In a 9:1 planetary gearbox the fixed internal gear takes the reaction, 216 Nm at peak. Three planets of 42 teeth, module 1.25, 20 degrees, 24 mm wide and shifted by -0.3, run in it with their centres 33.75 mm off the axis. The sun has 12 teeth. The gear is held in an iron housing with a 130 H6 bore and about 4.5 mm of wall. A 5 mm pin stands 1.5 mm into that bore at the bottom, to guide the gear in. There is 25.2 mm of length for it.

It runs in oil, and the gearbox may have only 6 arcmin of backlash. The shop can neither finish teeth after hardening nor nitride. One per gearbox makes 400 a year.

With no finishing after a quench, a hardened thin ring would keep its distortion. The load allows softer teeth: 216 / (3 × 0.06) = 1,200 N on each planet gives about 345 MPa of contact stress, because the internal flanks wrap round the planet's. So the ring is turned from 42CrMo4 tube that is already tempered, then broached and ground outside.

It has 96 teeth, since 12 + 2 × 42 = 96. The tooth gaps are cut 0.03 mm wide, and the shrink fit closes them by about 0.01 mm. The outside is 130.09 mm, which leaves about 3.8 mm behind the tooth roots.

The nominal fit holds an estimated 320 Nm by friction, but only about 190 Nm at its loosest. The joint therefore also gets retaining compound. A slot 5.05 mm wide runs the full length, so that the ring slides over the guide pin.

The model, in CadQuery:

```python
"""Ring gear."""

import math
import cadquery as cq

LEAD_IN = 0.5
SHRINK = 0.09

MODULE = 1.25
RING_TEETH = 96
SHIFT = 0.3
GEAR_W = 25
RING_BACKLASH = 0.03
RING_D = 130
RING_BORE = 117.2
RING_ROOT = 122.4
RING_SLOT = (5.05, 1.6)


def gear_outline(module, teeth, shift, backlash, tip, root, root_radius):
    """Involute teeth of 20 degrees between two diameters, the first on +x."""
    pressure = math.radians(20)
    base = module * teeth / 2 * math.cos(pressure)
    at_base = (math.pi / 2 + 2 * shift * math.tan(pressure) - backlash / module) / teeth + math.tan(pressure) - pressure

    def half(r):
        roll = math.acos(min(base / r, 1))
        return at_base - math.tan(roll) + roll

    def point(r, angle):
        return cq.Vector(r * math.cos(angle), r * math.sin(angle), 0)

    low, high, pitch = root / 2, tip / 2, 2 * math.pi / teeth
    foot = low + 0.8 * root_radius
    radii = [foot + (high - foot) * k / 5 for k in range(6)]
    spread = min(half(foot) + 0.8 * root_radius / low, 0.48 * pitch)
    edges = []
    for mid in (k * pitch for k in range(teeth)):
        for side in (-1, 1):
            flank = [point(r, mid + side * half(r)) for r in radii]
            edges.append(cq.Edge.makeSpline(flank))
            edges.append(cq.Edge.makeTangentArc(point(low, mid + side * spread), point(1, mid + side * (spread - math.pi / 2)), flank[0]))
        edges.append(cq.Edge.makeThreePointArc(*(point(high, mid + side * half(high)) for side in (-1, 0, 1))))
        edges.append(cq.Edge.makeThreePointArc(*(point(low, mid + a) for a in (spread, pitch / 2, pitch - spread))))
    return cq.Wire.assembleEdges(edges)


ring_teeth = (
    cq.Workplane("XY")
    .add(gear_outline(MODULE, RING_TEETH, -SHIFT, -RING_BACKLASH, RING_ROOT, RING_BORE, 0.1))
    .toPending()
    .extrude(GEAR_W)
    .rotate((0, 0, 0), (0, 0, 1), 180 / RING_TEETH)
)

slot = (
    cq.Workplane("XZ", origin=(0, -(RING_D / 2 - RING_SLOT[1]), GEAR_W / 2))
    .rect(RING_SLOT[0], GEAR_W)
    .extrude(5)
)

ring = (
    cq.Workplane("XY")
    .circle((RING_D + SHRINK) / 2)
    .extrude(GEAR_W)
    .edges("%CIRCLE")
    .chamfer(LEAD_IN)
    .cut(ring_teeth)
    .cut(slot)
)

result = ring
```
